An angle sensor reads a small magnet that turns with a servo motor's shaft. This part holds the magnet. Datum: the shoulder at the shaft's rear end, z rearward.

- Shaft: a steel stub 7.97 mm across rises 4.5 mm from the shoulder. Steel close behind the magnet would weaken its field.
- Magnet: a disc 6 mm across and 2.5 mm thick, glued in, on the axis within 0.15 mm.
- Sensor board: underside at z 11.5. The sensor stands on that side, and needs the magnet's face 2 to 3 mm from the board.
- The part turns inside a fixed hole of 13 mm.
- 3000 rpm, both ways, in air of up to 90 C.
- 30,000 a year.

The material must not carry the magnet's field into the steel shaft, and the two bores have to be true to each other. Free-cutting brass, C360, turned from bar, meets both.

The hub is 9 mm long, which puts the magnet's face 2.5 mm from the board. At 11 mm across it clears the fixed hole by 1 mm a side. The lower bore is 8 mm and 5 mm deep. It is bonded over the stub and seats on the shoulder, with 0.5 mm left above the stub.

The magnet lies in a pocket 6.05 mm across and 2.5 mm deep, flush with the end. Nominal play in both fits adds up to 0.015 + 0.025 = 0.04 mm off the axis. Between magnet and stub are 2 mm without steel. A 4 mm hole joins the two bores and lets the air out when the hub is pushed on. Both ends are chamfered by 0.3 mm.

The part in CadQuery (millimetres):

```python
"""Magnet hub."""

import cadquery as cq

EDGE_BREAK = 0.3
STUB_D = 8
HUB_D = 11
HUB_L = 9
HUB_BORE_L = 5
HUB_VENT = 4
SENSOR_MAGNET_D, SENSOR_MAGNET_T, GLUE_PLAY = 6, 2.5, 0.05

hub = (
    cq.Workplane("XY")
    .circle(HUB_D / 2)
    .extrude(HUB_L)
    .faces("<Z")
    .workplane()
    .hole(STUB_D, HUB_BORE_L)
    .faces(">Z")
    .workplane()
    .cboreHole(HUB_VENT, SENSOR_MAGNET_D + GLUE_PLAY, SENSOR_MAGNET_T)
    .faces("<Z or >Z")
    .edges()
    .chamfer(EDGE_BREAK)
)

result = hub
```
